This is the middle of a 400 W servo motor's housing, and it holds the stator. Its front face is zero.
- Stator: 54.09 mm outside, 32 long, from 1.5 to 33.5. A groove at the bottom, 3.1 wide and 1.2 deep, takes a 3 x 4 spring pin at 30, which sets its angle.
- End housings: 53.99 spigots, 1.5 long, enter both ends; the rear one seats at 36. Four M3 screws run through at (15.5, 26) from the axis, to the right and up as seen from behind, and its quarter-turn copies.
- Mounting screws on a 70 circle, at the diagonals, go in from behind past this part, with 8.8 mm washers.
- Outline: within 62 mm square.
- Torque 3.8 N m, held through an 80 K rise; heat leaves through this part.
- 1,500 a year.

Heat and grip both ask for close metal contact all round the stator, so it is shrunk into aluminium. The outline is constant along the length, which suits a hollow 6063-T6 extrusion, faced to 36 mm and bored to 54 H6.

The 0.09 interference is chosen for the heat. Over 80 K aluminium outgrows steel by about 0.05 on this diameter, so some 0.04 of grip remains. Cold, the mean hoop stress is about 0.09 / 54 x 69,000 = 115 MPa. The thinnest walls see more, which needs a test.

Outside it is 60 mm square, with 3 mm of wall at the middle of each side. A flute at each corner begins 19.5 from the centre lines and lets the washers and key pass. The M3 holes lie in the thicker metal beside the flutes.

A 3 mm hole below takes the pin, which reaches 1 mm into the stator's groove. Both mouths have 0.5 lead-ins.

The model, in FreeCAD:

```python
"""Motor frame."""

import FreeCAD as App
import Part
from FreeCAD import Vector

LEAD_IN = 0.5
CLEAR_D = {2: 2.4, 3: 3.4, 5: 5.5, 8: 9}
MOTOR_W, FLUTE_IN, FLUTE_R = 60, 19.5, 6
FRAME_L = 36
PIN_ALONG, PIN_OUT = 15.5, 26  # an M3 screw beside each flute: along the side, and out from the axis
STATOR_D = 54
STATOR_PIN = (1.8, 3, 4)
STATOR_PIN_Z = 30


def grid(across, high):
    return [(sx * across / 2, sy * high / 2) for sx, sy in ((1, 1), (-1, 1), (-1, -1), (1, -1))]


def quarters(x, y):
    """A point and its copies at each quarter turn."""
    return [(x, y), (-y, x), (-x, -y), (y, -x)]


TIE_BOLTS = quarters(PIN_ALONG, PIN_OUT)


def motor_body(length):
    """The motor's square, with a flute at each corner for the mounting screws and their key."""
    body = Part.makeBox(MOTOR_W, MOTOR_W, length, Vector(-MOTOR_W / 2, -MOTOR_W / 2, 0))
    w = MOTOR_W - 2 * FLUTE_IN
    flutes = []
    for x, y in grid(MOTOR_W, MOTOR_W):
        flute = Part.makeBox(w, w, length, Vector(x - w / 2, y - w / 2, 0))
        upright = [e for e in flute.Edges if e.BoundBox.ZLength > length / 2]
        flutes.append(flute.makeFillet(FLUTE_R, upright))
    return body.cut(flutes)


def recess(d, face, floor):
    """A round recess from a face down to its floor, with a lead-in."""
    base = Vector(0, 0, face)
    inward = Vector(0, 0, 1 if floor > face else -1)
    return [
        Part.makeCylinder(d / 2, abs(floor - face), base, inward),
        Part.makeCone(d / 2 + LEAD_IN, d / 2, LEAD_IN, base, inward),
    ]


frame = motor_body(FRAME_L)
for face in (0, FRAME_L):
    frame = frame.cut(recess(STATOR_D, face, FRAME_L / 2))
frame = frame.cut([Part.makeCylinder(CLEAR_D[3] / 2, FRAME_L, Vector(x, y, 0)) for x, y in TIE_BOLTS])
# The pin that clocks and keys the stator
frame = frame.cut(
    Part.makeCylinder(STATOR_PIN[1] / 2, STATOR_PIN[2], Vector(0, -MOTOR_W / 2, STATOR_PIN_Z), Vector(0, 1, 0))
)

result = frame
Part.show(result)
```
